This is the fixed foot of a small classroom robot arm. It holds the servo that turns the arm and carries the turning plate. Datum: the turning axis, with the bench at z = 0 (mm).

- Servo upright, shaft on the axis. Case 40 x 20, its middle at x = -10. Upper face of the ears at z = 34.2, holes at x = -34 and 14, y = ±5, for 2.9 mm tapping screws from below. A round boss runs from z = 43.7 to 45.2 and tapers from 13 mm at its foot to 12 mm at its top.
- The servo's 20 mm horn has its underside at z = 47.
- Turning plate, 91 across, underside at z = 50, on 32 loose 8 mm steel balls on an 84 mm circle.
- Cover disc above, underside at z = 53.
- Loads: 1.3 N m tipping, 1.4 N m about the axis, under 10 N a ball.
- Screwed to wood with 3.5 mm screws, within a 150 mm circle.
- A flat lead, 4 x 1.3, leaves at bench level.
- Indoors; 1,000 a year.

At 1,000 a year one ABS moulding can replace a housing, a ball race and a servo mount. It is a hexagon 112 mm across flats and 51.5 mm high, with 3.5 mm walls and 1.5° of draft. It is open below, so the mould parts at the foot.

The ball groove has a radius of 4.2 mm for balls of 4 mm radius. It hangs from the deck, with six deep ribs to the corners against tipping. A floor inside the race has a 13 mm hole that centres the servo's boss. Four posts hang from the floor to the ears and take the tapping screws.

Two ribs flank the servo's case with 0.15 mm play a side at the floor, which the draft opens to 0.25 mm at their tips, and take its turning torque, so the screws don't have to. A shallow well clears the horn by 0.5 mm.

Three lugs with 4 mm holes on a 122 mm circle take the bench screws and stay within 133 mm. Either of two notches, 4 mm high at the foot, lets the lead out.

The part in build123d (millimetres):

```python
"""Base housing."""

import math
from build123d import *

SERVO_W = 20
SHAFT_OFF = 10  # shaft from the middle of the case
EAR_Z = 26
EAR_T = 2.5
EAR_PITCH_X = 48
EAR_PITCH_Y = 10
BOSS_D = 13
BOSS_H = 1.5
TALL_BOSS = 39.5
HORN_RISE = 4.8
BASE_AF, BASE_H, BASE_DRAFT, BASE_CORNER, BASE_EDGE = 112, 51.5, 1.5, 7, 2.5
BASE_WALL = 3.5
LUG_W, LUG_T, LUG_OUT, LUG_HOLE, LUG_CIRCLE, LUG_EDGE = 11, 4, 66.5, 4, 122, 0.8
NOTCH_FOOT, NOTCH_TOP, NOTCH_H = 13, 8, 4
NOTCH_ANGLES = (270, 30)
DECK_Z = BASE_H - BASE_WALL
DISC_GAP = 1.5
DISC_Z = BASE_H + DISC_GAP
BALL_D = 8
RACE_D = 84
GROOVE_R = 4.2
RACE_OUT = RACE_D / 2 + GROOVE_R + BASE_WALL
HUB_T = 3
HUB_Z = DISC_Z - HUB_T
GROOVE_Z = HUB_Z - BALL_D + GROOVE_R
PAN_SERVO_Z = HUB_Z - HORN_RISE - TALL_BOSS
FLOOR_GAP, CASE_PLAY = 0.3, 0.15  # of the floor inside the race, over and beside the servo
HORN_WELL_D, HORN_WELL_H = 22, 1  # room in the floor for the horn
FLOOR_Z = PAN_SERVO_Z + TALL_BOSS - BOSS_H + FLOOR_GAP
POST_D, POST_PILOT, RIB_T, RIB_H, CORNER_RIB_H = 6, 2.3, 2, 10, 36
DRAFT = 0.6
LEAD_IN = 0.4  # chamfer of holes that take a part
UP = (Align.CENTER, Align.CENTER, Align.MIN)
EAR_HOLES = [(-SHAFT_OFF + i * EAR_PITCH_X / 2, j * EAR_PITCH_Y / 2) for i in (-1, 1) for j in (-1, 1)]


def lean(height, angle=DRAFT):
    """How far a drafted face moves over its height."""
    return height * math.tan(math.radians(angle))


def ring(diameter, count=4, start=0):
    """Places evenly spaced on a circle."""
    return [Rot(0, 0, start + i * 360 / count) * Pos(diameter / 2, 0) for i in range(count)]


def mouth(diameter):
    """The lead-in of a hole that runs along +z from z = 0."""
    with BuildPart() as cone:
        Cone(diameter / 2 + LEAD_IN, diameter / 2 - LEAD_IN, 2 * LEAD_IN, align=UP)
    return cone.part


def screw_post(height):
    """A post for a 2.9 tapping screw, which enters at z = 0."""
    with BuildPart() as post:
        Cone(POST_D / 2, POST_D / 2 + lean(height), height, align=UP)
    return post.part


def pilot_hole(height):
    """The hole of a post, cored to its root; it has its size halfway along the screw."""
    entry = POST_PILOT / 2 + lean(POST_PILOT * 1.5)
    with BuildPart() as hole:
        Cone(entry, entry - lean(height), height, align=UP)
        add(mouth(2 * entry))
    return hole.part


def hexagon(across_flats, corner):
    with BuildSketch() as outline:
        RegularPolygon(across_flats / 2, 6, major_radius=False)
        fillet(outline.vertices(), corner)
    return outline.sketch


def cable_notches():
    """What the notches take out of the foot of the wall."""
    with BuildPart() as notches:
        with BuildSketch(*[Plane.YZ.rotated((0, 0, angle)).offset(BASE_AF / 2 - 2 * BASE_WALL) for angle in NOTCH_ANGLES]) as notch:
            Polygon((-NOTCH_FOOT / 2, 0), (NOTCH_FOOT / 2, 0), (NOTCH_TOP / 2, NOTCH_H), (-NOTCH_TOP / 2, NOTCH_H), align=None)
            fillet(notch.vertices().group_by(Axis.Y)[-1], 1.5)
        extrude(amount=3 * BASE_WALL)
    return notches.part


def foot_lug():
    """Its hole is the z axis, and it points along x."""
    with BuildPart() as lug:
        with BuildSketch():
            with Locations((LUG_OUT - LUG_CIRCLE / 2, 0)):
                RectangleRounded(2 * LUG_W, LUG_W, 3, align=(Align.MAX, Align.CENTER))
        extrude(amount=LUG_T, taper=2)
        fillet(lug.edges().group_by(Axis.Z)[-1], LUG_EDGE)
        Cone(LUG_HOLE / 2, LUG_HOLE / 2 + lean(LUG_T, 1), LUG_T, align=UP, mode=Mode.SUBTRACT)
    return lug.part


race, floor_top, post_z = RACE_D / 2, FLOOR_Z + BASE_WALL, PAN_SERVO_Z + EAR_Z + EAR_T
with BuildPart() as housing:
    extrude(hexagon(BASE_AF, BASE_CORNER), BASE_H, taper=BASE_DRAFT)
    fillet(housing.edges().group_by(Axis.Z)[-1], BASE_EDGE)
    # Three foot lugs
    with Locations(*ring(LUG_CIRCLE, 3, 90)):
        add(foot_lug())
    # Open below
    extrude(hexagon(BASE_AF - 2 * BASE_WALL, BASE_CORNER - BASE_WALL), DECK_Z, taper=BASE_DRAFT, mode=Mode.SUBTRACT)
    fillet(housing.edges(Select.LAST).group_by(Axis.Z)[-1], BASE_WALL / 4)
    # The race and its floor hang from the deck, with a rib to each corner
    with BuildSketch(Plane.XZ):
        with Locations((race, GROOVE_Z)):
            Circle(GROOVE_R + BASE_WALL)
        Rectangle(BASE_AF, GROOVE_Z, align=Align.MIN, mode=Mode.INTERSECT)
        Polygon((0, FLOOR_Z), (race, FLOOR_Z), (RACE_OUT, GROOVE_Z), (RACE_OUT, DECK_Z), (0, DECK_Z), align=None)
    revolve(axis=Axis.Z)
    with BuildSketch(Plane.XY.offset(DECK_Z)):
        with PolarLocations(race, 6):
            Rectangle(race, RIB_T, align=(Align.MIN, Align.CENTER))
        add(hexagon(BASE_AF - 2 * lean(DECK_Z, BASE_DRAFT) - BASE_WALL, BASE_CORNER - BASE_WALL), mode=Mode.INTERSECT)
    extrude(amount=-CORNER_RIB_H, taper=DRAFT)
    # Two ribs flank the servo's case and take its torque; a cross rib stiffens the floor
    with BuildSketch(Plane.XY.offset(FLOOR_Z)):
        Rectangle(RACE_D, SERVO_W + 2 * (CASE_PLAY + RIB_T))
        Rectangle(RIB_T, RACE_D)
        Rectangle(RACE_D, SERVO_W + 2 * CASE_PLAY, mode=Mode.SUBTRACT)
        Circle(race, mode=Mode.INTERSECT)
    extrude(amount=-RIB_H, taper=DRAFT)
    # The well of the hub plate, and the groove of the balls
    with BuildSketch(Plane.XZ):
        with BuildLine():
            Polyline((race + GROOVE_R, GROOVE_Z), (race + GROOVE_R + lean(BASE_H - GROOVE_Z, BASE_DRAFT), BASE_H), (0, BASE_H), (0, floor_top - HORN_WELL_H),
                     (HORN_WELL_D / 2, floor_top - HORN_WELL_H), (HORN_WELL_D / 2 + 3 * HORN_WELL_H, floor_top), (race - GROOVE_R - FLOOR_GAP, floor_top), (race - GROOVE_R, GROOVE_Z))
            ThreePointArc((race - GROOVE_R, GROOVE_Z), (race, GROOVE_Z - GROOVE_R), (race + GROOVE_R, GROOVE_Z))
        make_face()
    revolve(axis=Axis.Z, mode=Mode.SUBTRACT)
    # A standard servo (40 x 20, ears on 48 x 10): the floor centres its boss, and four posts take its ears
    with Locations((0, 0, FLOOR_Z)):
        Cylinder(BOSS_D / 2, BASE_WALL, align=UP, mode=Mode.SUBTRACT)
        add(mouth(BOSS_D), mode=Mode.SUBTRACT)
    with Locations(*[(x, y, post_z) for x, y in EAR_HOLES]):
        add(screw_post(FLOOR_Z - post_z))
        add(pilot_hole(FLOOR_Z - post_z), mode=Mode.SUBTRACT)
    add(cable_notches(), mode=Mode.SUBTRACT)

result = housing.part
```
